This foot joins a robot's turning camera head to the flat top of its pedestal, 150 a year, outdoors. From that top and the pan axis, the pedestal offers M8 threads at (±60, ±60), two 4 mm dowels at (±50, 0) standing 5 mm proud, and a 52 mm bore for cables and tools. The head's fixed spindle ends in a foot 49.96 mm across and 12 mm thick, whose underside belongs 42 mm up; it has four M5 threads and a 4 mm dowel hole on a radius of 19 mm, the threads at 45° to the axes and the dowel hole on +x, and a 15 mm cable bore. The head turns above a height of 55 mm, and from 23 mm up the cameras swing past outside a radius of 90 mm. The load is 150 N of weight, 13 N m of lean on a slope and 18 N m of pan torque.

The spindle has to stand 42 mm up on a wide footing, with its screws reached from below. That makes a hollow block on a flange. Milled from solid, about 70% of the metal would become chips, so it is sand-cast in A356 over a core, with two degrees of draft, and machined only where it mates.

The flange is 148 mm square and 8 mm thick, and takes the M8 screws outside the block. The block is 102 mm square with 8 mm walls, and its corners stay within 70 mm of the axis, clear of the cameras.

The roof is 14 mm thick. A 50 mm recess, 7 mm deep, centres the spindle's foot and leaves 7 mm under it for the four screws and a pressed dowel. The screw heads lie within the pedestal's 52 mm bore, so a key reaches them through it. The top ends at 49 mm, 6 mm below the turning head. In the sole, a reamed hole at (50, 0), 4.02 mm wide, and a slot along x at (-50, 0) take the pedestal's dowels. Two round holes would leave about 0.02 mm of play over a pitch of 100 mm; two castings machined apart can differ by more, and then the base wouldn't go on. The slot is 4.05 mm wide, 5.05 mm long and 5.5 mm deep, so it takes up about 0.5 mm each way and still keeps the base from turning.

CAD program (CadQuery, mm):

```python
"""Head base."""

from math import radians, tan
import cadquery as cq

CLEAR = {2: 2.4, 3: 3.4, 4: 4.5, 5: 5.5, 6: 6.6, 8: 9}
LEAD_IN = 0.5
DOWEL_PROUD = 5
DOWEL_PRESS = 3.98
DOWEL_SLIP = 4.02
DOWEL_SLOT = (4.05, 0.5)  # for the second dowel, pointing at the first: width, and travel each way
REAM_STOCK, REAM_RUN_OUT = 0.2, 0.6
BASE_FLANGE = 148
BASE_T = 8
BASE_BLOCK = 102
BASE_H = 49
BASE_BOLT = 60
BASE_DOWELS = [(-50, 0), (50, 0)]
NECK_H = 16
SPINDLE_FOOT_D = 50
SPINDLE_BOLT_R = 19
SPINDLE_Z = (-23, -11, 67)


def reamed(d, depth):
    """A blind hole, up from the origin, that is finished to a depth, over a pilot drill that goes deeper and ends in its point."""
    core, floor = round(d) - REAM_STOCK, depth + REAM_RUN_OUT
    return (
        cq.Workplane("XZ")
        .polyline([(0, 0), (d / 2, 0), (d / 2, depth), (core / 2, depth), (core / 2, floor), (0, floor + 0.3 * core)])
        .close()
        .revolve(360, (0, 0), (0, 1))
    )


def slotted(width, travel, depth):
    """A slot, up from the origin, which leaves a dowel so much travel each way along x."""
    return cq.Workplane("XY").slot2D(width + 2 * travel, width).extrude(depth)


DRAFT = tan(radians(1))
BASE_ROOF, SPINDLE_SEAT = 14, BASE_H + NECK_H + SPINDLE_Z[0]


def drafted_square(size, at_z, radius, span):
    """A block with two degrees of draft, which has its size at that height."""
    sections = []
    for z in span:
        side = size - 4 * DRAFT * (z - at_z)
        section = cq.Sketch().rect(side, side).vertices().fillet(radius)
        sections.append(section.moved(cq.Location(cq.Vector(0, 0, z))))
    return cq.Workplane("XY").placeSketch(*sections).loft(ruled=True)


def level(z):
    return cq.Workplane("XY", origin=(0, 0, z))


base_hollow = (
    drafted_square(BASE_BLOCK - 16, BASE_T, 6, (0, BASE_H - BASE_ROOF))
    .faces(">Z")
    .edges()
    .fillet(3)
)

reach = BASE_BLOCK / 2 + 1
base = (
    drafted_square(BASE_FLANGE, 0, 12, (0, BASE_T))
    .union(drafted_square(BASE_BLOCK, BASE_T, 10, (BASE_T, BASE_H)))
    .edges(cq.selectors.BoxSelector((-reach, -reach, BASE_T - 0.01), (reach, reach, BASE_T + 0.01)))
    .fillet(3)
    .cut(base_hollow)
)

# Spindle seat and bore
base = (
    base.copyWorkplane(level(BASE_H))
    .hole(SPINDLE_FOOT_D, BASE_H - SPINDLE_SEAT)
    .faces(">Z")
    .edges(cq.selectors.NearestToPointSelector((0, 0, BASE_H)))
    .chamfer(LEAD_IN)
    .copyWorkplane(level(BASE_H))
    .hole(20, BASE_ROOF)
)

# Spindle screws and dowel
base = (
    base.copyWorkplane(level(SPINDLE_SEAT))
    .polarArray(SPINDLE_BOLT_R, 45, 360, 4)
    .hole(CLEAR[5], BASE_ROOF)
    .copyWorkplane(level(SPINDLE_SEAT))
    .pushPoints([(SPINDLE_BOLT_R, 0)])
    .hole(DOWEL_PRESS, BASE_ROOF)
)

# Flange bolts
base = (
    base.copyWorkplane(level(BASE_T))
    .rarray(2 * BASE_BOLT, 2 * BASE_BOLT, 2, 2)
    .hole(CLEAR[8], BASE_T)
)

# Dowels in the underside
clocking, locating = BASE_DOWELS
base = (
    base.cut(reamed(DOWEL_SLIP, DOWEL_PROUD + 0.5).translate((*locating, 0)))
    .cut(slotted(*DOWEL_SLOT, DOWEL_PROUD + 0.5).translate((*clocking, 0)))
)

result = base
```
